Twelve sensors look out through the round wall of a delivery robot, and each needs a frame that holds it and trims its window: 3,600 a year. The wall is ABS, 4 mm thick, 250 mm in outside radius, with upright axis. Its windows have round ends and measure 49 x 25.6 mm, the long way level.

Take the wall's outside at the window's middle as datum. The sensor's body, 43.4 x 20.4 mm with round ends, reaches 2.8 mm out. Its two ears are 2 mm thick, have 3.2 mm holes 19 mm above and below the middle, and turn their front faces to the frame 14.5 mm inside the datum. A sensor weighs about 22 g and must come out from inside for repair. The outside gets wiped, and knocked with perhaps 50 N.

At 3,600 a year a small mould pays, and ABS bonds well to an ABS wall. The frame goes in from inside, so a knock presses on the sensor's screws and the bond, and no screw shows outside.

A flange of 54 x 50 mm carries the bond. Its front follows the wall's inner radius of 246 mm and its back is flat, so it is 3.5 mm thick in the middle and about 2 at its sides. It leaves some 1,500 mm² round the window, and 50 N on that is 0.03 MPa.

A nose of 48 x 25 mm passes the window and stands 2.5 mm out, which hides the cut edge. Its 2 mm wall leaves a bore of 44 x 21 mm for the sensor. Behind the flange two bosses, 7 mm long, meet the ears, with tapered pilot holes for 2.9 mm tapping screws. Nose, bore and bosses have draft, so the part leaves a plain two-part mould.

The model, in FreeCAD:

```python
"""Sensor bezel. Bonded inside the drum; its nose looks through the window along z.

z = 0 is the flange's flat back, 7.5 mm inside the wall's outside at the window's middle; y is up.
"""

import math

import FreeCAD as App
import Part
from FreeCAD import Vector

R = 250
DRUM_WALL = 4
R_IN = R - DRUM_WALL
WINDOW_W = 48
WINDOW_H = 25
WINDOW_PROUD = 2.5
BEZEL_R, BEZEL_W, BEZEL_H, BEZEL_WALL = 242.5, 54, 50, 2  # behind the drum
BEZEL_BOSS, BEZEL_SCREWS = 7, 38
DRAFT = 1
BEZEL_NOSE = R + WINDOW_PROUD - BEZEL_R
BEZEL_BORE = (WINDOW_W - 2 * BEZEL_WALL, WINDOW_H - 2 * BEZEL_WALL)
BEZEL_HOLES = [(0, -BEZEL_SCREWS / 2), (0, BEZEL_SCREWS / 2)]


def rounded_rectangle(w, h, r, z):
    x, y = w / 2, h / 2
    k = r * (1 - math.sqrt(0.5))  # from the sharp corner to the arc's middle, in x and y
    return Part.Wire([
        Part.makeLine(Vector(-x + r, -y, z), Vector(x - r, -y, z)),
        Part.Arc(Vector(x - r, -y, z), Vector(x - k, -y + k, z), Vector(x, -y + r, z)).toShape(),
        Part.makeLine(Vector(x, -y + r, z), Vector(x, y - r, z)),
        Part.Arc(Vector(x, y - r, z), Vector(x - k, y - k, z), Vector(x - r, y, z)).toShape(),
        Part.makeLine(Vector(x - r, y, z), Vector(-x + r, y, z)),
        Part.Arc(Vector(-x + r, y, z), Vector(-x + k, y - k, z), Vector(-x, y - r, z)).toShape(),
        Part.makeLine(Vector(-x, y - r, z), Vector(-x, -y + r, z)),
        Part.Arc(Vector(-x, -y + r, z), Vector(-x + k, -y + k, z), Vector(-x + r, -y, z)).toShape(),
    ])


def slot(w, h, z):
    x, r = w / 2, h / 2
    return Part.Wire([
        Part.makeLine(Vector(-x + r, -r, z), Vector(x - r, -r, z)),
        Part.Arc(Vector(x - r, -r, z), Vector(x, 0, z), Vector(x - r, r, z)).toShape(),
        Part.makeLine(Vector(x - r, r, z), Vector(-x + r, r, z)),
        Part.Arc(Vector(-x + r, r, z), Vector(-x, 0, z), Vector(-x + r, -r, z)).toShape(),
    ])


def drafted_slot(w, h, height):
    inset = height * math.tan(math.radians(DRAFT))
    return Part.makeLoft([slot(w, h, 0), slot(w - 2 * inset, h - 2 * inset, height)], True, True)


inset = DRUM_WALL * math.tan(math.radians(DRAFT))
flange = Part.makeLoft([
    rounded_rectangle(BEZEL_W, BEZEL_H, 6, 0),
    rounded_rectangle(BEZEL_W - 2 * inset, BEZEL_H - 2 * inset, 6 - inset, DRUM_WALL),
], True, True)
drum = Part.makeCylinder(R_IN, 2 * BEZEL_H, Vector(0, 0, -BEZEL_H))
drum.Placement = App.Placement(Vector(0, 0, -BEZEL_R), App.Rotation(Vector(1, 0, 0), 90))

bezel = flange.common(drum)
bezel = bezel.fuse(drafted_slot(WINDOW_W, WINDOW_H, BEZEL_NOSE)).removeSplitter()
bezel = bezel.cut(drafted_slot(*BEZEL_BORE, BEZEL_NOSE))
for x, y in BEZEL_HOLES:
    base = Vector(x, y, -BEZEL_BOSS)
    bezel = bezel.fuse(Part.makeCone(3, 3.2, BEZEL_BOSS, base))
    bezel = bezel.cut(Part.makeCone(1.2, 1.05, BEZEL_BOSS + 1.5, base))

result = bezel.removeSplitter()
Part.show(result)
```
